An adult closes this lever by hand to lock the height of a child's scooter handlebar. Origin on the handlebar tube's axis, at the clamp's mid height; x to the right, y to the back.

- **Clamp ring:** 19 mm high, 20.3 mm radius at mid height, 16.3 at the edges. When shut, lie against its left side.
- **Bolt:** M6, along x at y = −24, pulled with 1,400 N.
- **Pivot:** the bolt screws into a steel barrel, 10 mm across and 20 long, upright, which you carry. Its place along x can be set with the bolt.
- **Saddle:** you press on its hollow, 18 mm radius, whose lowest point is at x = −11.2.

Opening must free at least 2 mm of bolt travel. Closing may take 100 N at most. The lever must stay shut by itself, stop when open, and leave room for a finger to open it. Rain and sun; 200,000 a year.

A cam that passes its dead centre stays shut without a latch. This one has a 9 mm radius, set 2 mm off the barrel's axis, and rests 10° past centre. Opened by 120° it frees about 2.4 mm.

The tail reaches about 64 mm from the pivot. An estimated 70 N there gives 4.5 N m, enough to pull 1,400 N in the bolt. Its end stands 9 to 13 mm off the ring, for a finger.

A plain round cam would leave only 1.9 mm of wall behind the barrel's 10.2 mm hole. The head therefore swells to 8.5 mm round the pivot, which leaves about 3 mm.

A 6.4 mm fork clears the bolt, and its closed end meets the bolt at 120° as the open stop. The fork runs on as a channel inside the tail, which thins the section and hides the hollow.

The piece is moulded in glass-filled PA6, parted at mid height. One slide forms fork and channel.

The part in FreeCAD (millimetres):

```python
"""Lever. Drawn shut, about the tube's axis."""

import FreeCAD as App
import Part
from FreeCAD import Vector
from math import cos, radians, sin, tan

DRAFT = 1
PLAY = 0.2  # on diameter, wherever a moulding slides or turns
TUBE_D = 28.575
TUBE_R = TUBE_D / 2
COLLAR_D = 40.6
LUG_X = 9.7
BOLT_Y = -24
BOLT_D = 6
SADDLE_T = 1.5
CAM_R, CAM_H, FORK_W = 9, 20.5, 6.4
EYE_R, EYE_TAPER = 8.5, 4  # behind the cam's working arc the head swells round the barrel, most beside the fork, where the tail pulls
BARREL_D = 10
THROW, PAST_CENTRE, OPENING = 2, 10, 120
CAM_X = -(LUG_X + SADDLE_T + CAM_R)
PIVOT = Vector(CAM_X - THROW * cos(radians(PAST_CENTRE)), BOLT_Y, 0)
CAM_Y = BOLT_Y - THROW * sin(radians(PAST_CENTRE))
TAIL = [(229, 24, 39.5, 19), (212, 23, 36.2, 17.5), (195, 21.2, 32.5, 14.5), (175, 20.1, 29.5, 13.5), (150, 19.55, 27.2, 13.5),
        (130, 20.6, 27, 13.5), (112, 23, 28.5, 13.5), (97, 26.2, 31.3, 13.5), (86, 29.6, 34.5, 13), (81, 31.7, 36.2, 11), (79, 33.4, 36.4, 6)]
TAIL_WALL, TIP_ROOM = 4.2, 5.6
X_AXIS, Z_AXIS = Vector(1, 0, 0), Vector(0, 0, 1)


def polar(radius, angle):
    return Vector(radius * cos(radians(angle)), radius * sin(radians(angle)), 0)


def spline(points, **tangents):
    curve = Part.BSplineCurve()
    curve.interpolate(Points=points, **tangents)
    return curve.toShape()


def cone(x, y, radius, taper):
    height = CAM_H / 2
    return Part.makeCone(radius, radius - height * tan(radians(taper)), height, Vector(x, y, 0))


def lever_hollow():
    """The fork round the bolt and the channel inside the tail; the fork's end is the stop of the open lever."""
    along, across = polar(1, -OPENING), polar(BOLT_D / 2, -OPENING - 90)
    far = PIVOT + across + along * (2 * CAM_R)
    near = PIVOT + across + along * (BARREL_D / 2 - 0.5)
    floor = [polar(outer - TAIL_WALL, angle) for angle, _, outer, _ in TAIL[1:7]]
    tip = PIVOT + Vector(-TIP_ROOM, 0, 0)
    sides = Part.makePolygon([floor[-1], Vector(TUBE_R, floor[-1].y, 0), Vector(TUBE_R, far.y, 0), far, near, tip])
    outline = Part.Wire([spline([tip, *floor]), *sides.Edges])
    channel = Part.Face(outline).extrude(Vector(0, 0, 2 * FORK_W))
    channel.translate(Vector(0, 0, -FORK_W))
    spread = COLLAR_D * tan(radians(DRAFT / 2))
    narrow, wide = FORK_W / 2 - spread, FORK_W / 2 + spread
    corners = [(-COLLAR_D, -narrow), (COLLAR_D, -wide), (COLLAR_D, wide), (-COLLAR_D, narrow), (-COLLAR_D, -narrow)]
    wedge = Part.makePolygon([Vector(PIVOT.x + x, 2 * COLLAR_D, z) for x, z in corners])
    drafted = Part.Face(wedge).extrude(Vector(0, -4 * COLLAR_D, 0))
    return channel.common(drafted)


def tail_section(angle, inner, outer, height):
    middle = (inner + outer) / 2
    start, end = Vector(outer, 0, 0), Vector(inner, 0, 0)
    section = Part.Wire([
        spline([start, Vector(middle, height / 2, 0), end],
               InitialTangent=polar(1, 90 + DRAFT), FinalTangent=polar(1, -90 - DRAFT)),
        spline([end, Vector(middle, -height / 2, 0), start],
               InitialTangent=polar(1, -90 + DRAFT), FinalTangent=polar(1, 90 - DRAFT)),
    ])
    turn = App.Rotation(Z_AXIS, angle).multiply(App.Rotation(X_AXIS, 90))
    section.Placement = App.Placement(Vector(0, 0, 0), turn)
    return section


eye = cone(PIVOT.x, PIVOT.y, EYE_R, EYE_TAPER)
cam = cone(CAM_X, CAM_Y, CAM_R, DRAFT / 2)
cam.rotate(Vector(CAM_X, CAM_Y, 0), Z_AXIS, 180)  # the seam goes inside the eye
head = cam.fuse(eye).removeSplitter()
top = max(head.Faces, key=lambda face: face.CenterOfMass.z)
head = head.makeFillet(1.5, top.Edges)
head = head.fuse(head.mirror(Vector(0, 0, 0), Z_AXIS))
tail = Part.makeLoft([tail_section(*section) for section in TAIL], True, False, False, 8)
barrel = Part.makeCylinder((BARREL_D + PLAY) / 2, 2 * CAM_H, Vector(PIVOT.x, PIVOT.y, -CAM_H))

result = head.fuse(tail).cut(lever_hollow()).cut(barrel)
Part.show(result)
```
